The end of a drone's wing needs a closing piece that sheds the air cleanly and holds a navigation light. With y measured out from the aircraft's middle plane and x aft from its nose, it joins the wing at y 1,160, where the aerofoil runs from x 418 to 573, is 12.5% thick and has 0.85 mm skins; behind x 542 an aileron swings ±20° and ends at y 1,158.8. It must seat a 20 × 14 × 1 mm light board, whose two wires arrive at x 496, and a clear lens at the leading corner that shows ahead and outward. Air loads it with about 10 N, y must not exceed 1,250, and the need is 150 a year.

Double curvature, a hollow inside and a board seat favour laser-sintered PA12 at this volume.

The leading edge sweeps back by about 140 mm between the joint and y 1,250, where little chord is left. The shell is 1 mm thick; beyond y 1,228, where the section grows too thin to hollow, it is solid.

A 1.1 mm thick spigot reaches 8 mm into the wing. It lies 1.04 mm under the outer surface, so it slips inside the skins with 0.19 mm for glue and brings both surfaces flush. It is cut away at the rear, and the end wall stays clear of the aileron by 1.2 mm.

An oval opening, with half axes of about 29 and 27 mm, takes off the leading corner for the lens. It also lets the loose powder out and gives access to the light board's shelf. The wires come through an 8 mm hole in the end wall.

The model, in CadQuery:

```python
"""Left wing tip. It is drawn as the right one and mirrored, so its y is negative; z = 0 is the wing's chord plane."""

import math
import cadquery as cq

BOND = 0.1
THICK, CAMBER, EDGE = 0.125, 0.03, 0.85  # the section; the trailing edge is two skins thick
TIP_Y = 1160
TIP = ((TIP_Y, 0), (1172, 3), (1186, 12), (1200, 27), (1214, 48), (1228, 76), (1240, 106), (1250, 134))  # y, rake of the leading edge
WING_ROOM = 1.04  # how far the spigot lies under the outer surface
CABLE_X = 496  # the cable way along the half-chord line
AILERON_Y = 666
AILERON_CHORD = 0.8
LENS = (450, 1200, 45, 29, 27)  # x, y, angle, half axes
HINGE_HALF = 9
HINGE_DEPTH = 1.25


def block(x0, x1, y0, y1, z0, z1):
    """A block between these faces."""
    return cq.Workplane("XY", origin=(x0, y0, z0)).box(x1 - x0, y1 - y0, z1 - z0, centered=False)


def lead(y):
    return 347 + 0.061 * y


def trail(y):
    return 645 - 0.062 * y


def ordinate(u, chord, side):
    """Height of a four-digit NACA section at the share u of its chord; side is 1 above and -1 below."""
    half = 5 * THICK * (0.2969 * math.sqrt(u) - 0.126 * u - 0.3516 * u ** 2 + 0.2843 * u ** 3 - 0.1036 * u ** 4)
    mean = CAMBER * ((0.8 * u - u * u) / 0.16 if u < 0.4 else (0.2 + 0.8 * u - u * u) / 0.36)
    return chord * (mean + side * half) + side * EDGE * u


def aerofoil(y, x0, x1, inset=0.0):
    """A section across y from x0 to x1, moved in by inset."""
    def point(u, side):
        z, ahead = (ordinate(v, x1 - x0, side) for v in (u, u + 1e-9))
        slope = (ahead - z) / (1e-9 * (x1 - x0))
        step = side * inset / math.hypot(1, slope)
        return cq.Vector(x0 + u * (x1 - x0) + slope * step, y, z - step)

    end = 1
    while inset > 0 and point(end, 1).z - point(end, -1).z < 0.9:
        end -= 0.0005
    shares = [end * (1 - math.cos(math.pi * k / 20)) / (1 - math.cos(math.pi * 14 / 20)) for k in range(15)]
    points = [point(u, 1) for u in shares[::-1]] + [point(u, -1) for u in shares[1:]]
    return cq.Wire.assembleEdges([
        cq.Edge.makeSpline(points, parameters=list(range(29))),
        cq.Edge.makeLine(points[-1], points[0]),
    ])


def wing(inset, y0, y1):
    sections = [aerofoil(y, lead(y), trail(y), inset) for y in (y0, y1)]
    return cq.Workplane(obj=cq.Solid.makeLoft(sections, True))


def on_wing(x, y, side):
    chord = trail(y) - lead(y)
    return cq.Vector(x, y, ordinate((x - lead(y)) / chord, chord, side))


def tip(inset=0.0):
    rows = [(y + 1.5 * (y == TIP_Y), rake + min(rake, 1.5)) for y, rake in TIP[:-2]] if inset else TIP
    sections = [aerofoil(y, lead(y) + rake, trail(y), inset) for y, rake in rows]
    return cq.Workplane(obj=cq.Solid.makeLoft(sections))


def hinge_line(inner, outer):
    """y runs along the hinge, just under the upper skin; x points aft."""
    along = (outer - inner).normalized()
    aft = along.cross(cq.Vector(0, 0, 1))
    return cq.Plane(inner - cq.Vector(0, 0, HINGE_DEPTH), aft, aft.cross(along))


AILERON = hinge_line(*(on_wing(lead(y) + AILERON_CHORD * (trail(y) - lead(y)), y, 1) for y in (AILERON_Y, TIP_Y)))
LIGHT = (466, 1184, 1.6)


def web_face(y):
    return AILERON.toWorldCoords((-HINGE_HALF - 1.5 * BOND, y - AILERON_Y, 0)).x


def lens_outline(gap):
    x, y, angle, a, b = LENS
    return cq.Workplane("XY", origin=(x, y, -30)).ellipse(a + gap, b + gap, rotation_angle=angle).extrude(60)


def make_right_wing_tip():
    spigot = (
        wing(WING_ROOM, TIP_Y - 8, TIP_Y + 0.7)
        .cut(wing(WING_ROOM + 1.1, TIP_Y - 9, TIP_Y + 1))
        .cut(block(web_face(TIP_Y) - 0.5, 700, 1100, 1300, -30, 30))
    )
    # shelf for the light board
    shelf = block(-7, 5, TIP_Y + 1 - LIGHT[1], 6, -1.6, -BOND).translate(LIGHT)
    cable_way = cq.Workplane("XZ", origin=(CABLE_X, TIP_Y - 1, 4.6)).circle(8 / 2).extrude(-4)
    return (
        tip()
        .cut(tip(1))
        .cut(lens_outline(BOND))
        .union(spigot)
        .union(shelf)
        .cut(cable_way)
    )


right = make_right_wing_tip()

result = right.mirror("XZ")
```
